Room-service goods ride on this part, on the floor of a delivery robot's bin.

- Datum: the tower's vertical axis, where it meets the floor.
- The flat floor is 203 mm wide and ends 125 mm behind the datum, where it curves up.
- In front, the foot of a fixed lip follows an arc of 177 mm radius about the datum. The foot is 2.6 mm high in the middle, falling to about 2 at the sides.
- Below lies a grate with 12 mm holes at 20 mm pitch, 7 across and 11 deep, centred 36 mm ahead of the datum. Spilt drinks must reach it quickly.
- Up to 10 kg of bottles, trays and bags must not slide about while the robot brakes.
- Staff lift the part out by hand through the door, 248 mm wide, and wash it in hot water.
- Food may touch it.

The yearly need is 1,200.

Goods must not slide, and the piece gets washed hot and touches food, so it is silicone sheet. It grips, stays flexible and needs no coating. The order must name a food-contact grade, since general-purpose silicone sheet is not cleared for food.

It is 2 mm thick, which keeps its front edge no higher than the lip's foot, so bags do not catch on it. Nothing fastens it: the outline does. The front is an arc of 176.5 mm radius, 0.5 mm short of the lip. The back ends 124 mm behind the datum, just before the floor curves up. The width of 196 mm leaves 3.5 mm on each side, so a finger can get under an edge.

Its 77 holes repeat the grate's pattern, 12 mm at 20 mm pitch, so liquid falls straight through and does not spread between the two. At 196 mm wide it passes the door flat.

One steel-rule die cuts outline and holes in a stroke, and such a die is cheap enough for 1,200 a year.

The model, in OpenSCAD:

```openscad
// Bin mat.

$fn = 96;

LIP_R = 197;
LIP_W = 20;
MAT_W = 196;
MAT_BACK = 124;
MAT_T = 2;
SUMP_Y = -26;
DRAIN_D = 12;
DRAIN_HOLES = grid(7, 11, 20, [0, SUMP_Y - 10]);
CORNER_R = 20;
eps = 0.01;

function grid(columns, rows, pitch, about = [0, 0]) = [
    for (k = [0 : rows - 1], i = [0 : columns - 1])
        about + pitch * [i - (columns - 1) / 2, k - (rows - 1) / 2]
];

module holes(d, spots) {
    for (p = spots)
        translate(p) circle(d = d);
}

module rounded_rectangle(size, r) {
    offset(r = r)
        square([size[0] - 2 * r, size[1] - 2 * r], center = true);
}

module mat() {
    linear_extrude(MAT_T)
        difference() {
            intersection() {
                translate([0, MAT_BACK - LIP_R])
                    rounded_rectangle([MAT_W, 2 * LIP_R], CORNER_R);
                circle(LIP_R - LIP_W - 0.5, $fn = 360);
            }
            holes(DRAIN_D, DRAIN_HOLES);
        }
}

mat();
```
